A gripper finger is bolted between two parallel plates, and the gap is wider than the finger so that it can be slid in after painting. Something has to fill that gap.

The finger is solid steel, 50 mm square with 3 mm edge radii. The plates stand nominally 51 mm apart, but they are welded, and welded forks on this arm come out up to 2 mm off their width. Two M16 fit bolts, with 16.8 mm shanks in 17 mm holes, cross plates and finger 120 mm apart along the finger; the finger's end is 25 mm beyond the first. Tightened, the bolts must clamp the finger hard without bending the plates inward. A load on the finger's tip brings about 20 kN sideways at each bolt.

Filling is needed on both sides of each of two fingers, 2,400 pieces a year. Fitters change fingers in the field, in rain and salt.

The gap is nominally 1 mm in all, so a 0.5 mm shim on each side fills it and keeps the finger central. The bolts then squeeze solid metal, and friction shares the 20 kN at each bolt with the shank. DC01 sheet comes in this thickness. It is laser-cut and zinc-plated against rust.

In one thickness, the shim would fit only a gap of exactly 51 mm. At 53 mm, 2 mm would stay open and the bolts would bend the plates inward; below 51 mm the second shim would not go in. So the same outline is also cut from 0.2, 0.3 and 1 mm DC01, zinc-plated too. The fitter measures the gap and fills it to within 0.2 mm, about evenly, with one or two shims on each side. At 53 mm, 1 and 0.5 mm on one side and 1 and 0.3 mm on the other leave 0.2 mm, and the bolts draw each plate in by only 0.1 mm. That makes 2,400 to 4,800 shims a year.

The plates' designer is asked to have them welded over a 51 mm spacer block, which stays in until they are cold, so that the gap cannot close on the finger. If the plates spring in a little when the block comes out, two 0.2 mm shims still go into a gap of 50.5 mm.

The designers of finger and plates are asked to have the faces under the shims masked for painting, to 1 mm beyond the shim's outline. Four coats of some 0.08 mm would take 0.3 mm of the gap, and would creep under the bolts and slacken them. Bare steel rusts in salt, so the joint's edges are sprayed with wax once the bolts are tight, and again after each change of finger.

The outline is two half-rounds of 22 mm radius about the bolt centres, joined by straight sides. That makes it 44 mm wide, exactly the flat between the finger's edge radii, so no rim hangs over a rounded edge and curls. Over the two bolts it is 164 mm long, and it ends 3 mm inside the finger's end.

The holes are 18 mm. With 0.6 mm round each shank, the shim never carries the bolt's side load and drops into place easily. One shape serves all four places and cannot be fitted the wrong way round.

The model, in CadQuery:

```python
"""Finger shim, drawn where it sits in the jaw: the origin is on the axis about which the jaw turns, and the middle of the finger's end is at FINGER_START."""

from math import cos, radians, sin
import cadquery as cq

PLAY = 0.5
THICKNESSES = [0.2, 0.3, PLAY, 1]  # the fitter picks from these to fill the welded gap
FINGER_W, FINGER_R = 50, 3
FINGER_START = (7, 70)
FINGER_HEADING = 52
FITTED_D = 17
ROOT_BOLTS = [(25, 0), (145, 0)]  # along the finger, from FINGER_START

# x runs along the finger
FINGER_PLANE = cq.Plane(
    origin=(*FINGER_START, 0),
    xDir=(cos(radians(FINGER_HEADING)), sin(radians(FINGER_HEADING)), 0),
    normal=(0, 0, 1),
)


def make_finger_shim(thickness):
    width = FINGER_W - 2 * FINGER_R
    first, last = ROOT_BOLTS[0][0], ROOT_BOLTS[-1][0]
    return (
        cq.Workplane(FINGER_PLANE)
        .moveTo((first + last) / 2, 0)
        .slot2D(last - first + width, width)
        .pushPoints(ROOT_BOLTS)
        .circle((FITTED_D + 1) / 2)
        .extrude(thickness)
    )


shims = {thickness: make_finger_shim(thickness) for thickness in THICKNESSES}
result = shims[PLAY]  # the one for the nominal gap
```
